In a turntable's tonearm, the yoke holds the upper swing pivot over the lower bearing. Datum: swing axis and deck surface; the yoke stands on the −x side.

- Seat on the arm base: 4.5 mm up, 18.5 × 8 mm, centred at x = −20.5. An M4 screw comes up through its centre, reaching 5.5 mm above it. Two 2 mm dowels at x = −13.5 and −27.5 stand 4 mm above it.
- Pivot screw: M4 × 0.5 on the axis, from 58.5 to 67 mm up, secured by a lock ring 8 mm across and 2.5 mm thick.
- The swinging frame fills a radius of 20.4 mm between heights 26 and 58.5 mm.
- The arm's centre line stays out of the sector within 67° of the −x direction; other mechanisms fill the +x side.
- Side force at the pivot: up to 10 N.
- 3,000 a year, in full view.

The pivot must stay over the lower bearing, so stiffness and location matter more than strength. The yoke is a zinc die casting, which gives the curved shape in one piece at this volume.

It is one upright bent over at the top. A 6 mm rib backs an 11 × 2.5 mm flange, which stiffens it both ways. At the foot of the upright, 10 N × 47 mm over about 35 mm³ gives 13 MPa. The flange's inner face is at radius 24.5 mm, 4 mm clear of the frame.

A casting alone would not place the pivot well enough. The sole therefore carries 0.5 mm of stock and is milled flat, and two reamed holes fit the dowels. The screw hole between them is tapped M4.

The 12 mm boss on the axis is tapped M4 × 0.5. A 9 mm recess, 2.5 mm deep, takes the lock ring flush with the top.

CAD program (FreeCAD, mm):

```python
"""Yoke. A rib on a flange. Its milled foot and two dowels put the top pivot over the swing bearing."""

from math import radians, sqrt, tan

import FreeCAD as App
import Part
from FreeCAD import Vector

DRAFT = 1.5
STOCK = 0.5  # on the castings' machined faces
AXIS_Z = 44
BASE_T = 4
YOKE_R = 30
YOKE_T = 6
YOKE_WALL = 5.5
YOKE_TOP = 66.5
YOKE_BOSS = 12
YOKE_BOSS_H = 7.5
YOKE_RECESS = 9
YOKE_FLANGE_W, YOKE_FLANGE_T = 11, 2.5
YOKE_Z, YOKE_FOOT, YOKE_TOE = BASE_T + 0.5, (8, 6.5), -11  # the milled joint, and the foot's width and height
YOKE_SCREW = -20.5
YOKE_DOWELS = (-27.5, -13.5)
DOWEL_D = 2
DOWEL_DEEP = 8
PIVOT_D = 4
LOCK_H = 2.5


def plug(d, z0, z1, draft):
    """A round core, d across at z0, that narrows by its draft down to z1."""
    h = z0 - z1
    return Part.makeCone(d / 2, d / 2 - h * tan(radians(draft)), h, Vector(0, 0, z0), Vector(0, 0, -1))


def outline(y, corners):
    """A closed wire in the plane at y, through square corners given as x, z and radius."""
    points = [Vector(x, y, z) for x, z, _ in corners]
    bends = []
    for i, (_, _, radius) in enumerate(corners):
        corner = points[i]
        before = (points[i - 1] - corner).normalize() * radius
        after = (points[(i + 1) % len(points)] - corner).normalize() * radius
        middle = corner + (before + after) * (1 - sqrt(0.5))
        bends.append((corner + before, middle, corner + after, radius))
    edges = []
    for i, (start, middle, end, radius) in enumerate(bends):
        edges.append(Part.LineSegment(bends[i - 1][2], start).toShape())
        if radius:
            edges.append(Part.Arc(start, middle, end).toShape())
    return Part.Wire(edges)


machined = True

top, inner, sole, instep = YOKE_TOP - 0.5, YOKE_WALL - YOKE_R, YOKE_Z - STOCK, YOKE_Z + YOKE_FOOT[1]
r, low, under, t = YOKE_BOSS / 2, YOKE_TOP - YOKE_BOSS_H, top - YOKE_WALL, YOKE_FLANGE_T

rib = Part.Face(
    outline(
        -YOKE_T / 2,
        [
            (inner - 1, sole + 1, 0),
            (inner - 1, under + 1, 5),
            (0, under + 1, 0),
            (0, top, 0),
            (-YOKE_R, top, 9.5),
            (-YOKE_R, sole + 1, 0),
        ],
    )
).extrude(Vector(0, YOKE_T, 0))

# the flange and the foot are widest at y = 0 and draw in by d at both sides
half = YOKE_FLANGE_W / 2
inset = half * tan(radians(DRAFT))
sections = []
for y, d in ((-half, inset), (0, 0), (half, inset)):
    corners = [
        (inner - d, sole + 1 + d, 0),
        (inner - d, under + d, 4 + d),
        (-d, under + d, 0),
        (-d, under + t - d, 0),
        (inner - t + d, under + t - d, 4 + t - d),
        (inner - t + d, sole + 1 + d, 0),
    ]
    sections.append(outline(y, corners))
flange = Part.makeLoft(sections, True, True)

yoke = rib.fuse(flange).removeSplitter()
edges = [e for e in yoke.Edges if abs(abs(e.CenterOfMass.y) - YOKE_T / 2) < 0.01 and e.Length > YOKE_T]
yoke = yoke.makeFillet(0.5, edges)

half = YOKE_FOOT[0] / 2
inset = half * tan(radians(1))
sections = []
for y, d in ((-half, inset), (0, 0), (half, inset)):
    corners = [
        (YOKE_TOE - d, sole + d, 0),
        (YOKE_TOE - d, instep - d, 1.5 - d),
        (-YOKE_R - 0.2 + d, instep - d, 0),
        (-YOKE_R - 0.2 + d, sole + d, 0),
    ]
    sections.append(outline(y, corners))
foot = Part.makeLoft(sections, True, True)

profile = [(0, low), (PIVOT_D / 2, low), (r, low + 0.3), (r, YOKE_TOP - 0.1), (YOKE_RECESS / 2, YOKE_TOP), (0, YOKE_TOP), (0, low)]
boss = Part.Face(Part.makePolygon([Vector(x, 0, z) for x, z in profile]))
boss = boss.revolve(Vector(0, 0, 0), Vector(0, 0, 1), 360)

yoke = yoke.fuse(foot).removeSplitter().fuse(boss).removeSplitter()
yoke = yoke.cut(plug(YOKE_RECESS, YOKE_TOP, YOKE_TOP - LOCK_H, 3))
yoke = yoke.cut(plug(PIVOT_D - 1, YOKE_TOP - LOCK_H, low + 0.8, 2))
if machined:
    yoke = yoke.cut(Part.makeCylinder(3 * YOKE_R, YOKE_Z - sole, Vector(0, 0, sole)))
    yoke = yoke.cut(Part.makeCylinder(PIVOT_D / 2, YOKE_TOP - AXIS_Z, Vector(0, 0, AXIS_Z)))
    yoke = yoke.cut(Part.makeCylinder(4 / 2, instep + 1 - sole, Vector(YOKE_SCREW, 0, sole)))
    for x in YOKE_DOWELS:
        dowel = Part.makeCylinder((DOWEL_D + 0.01) / 2, YOKE_Z + DOWEL_DEEP - sole, Vector(x, 0, sole))
        yoke = yoke.cut(dowel)

result = yoke.removeSplitter()
Part.show(result)
```
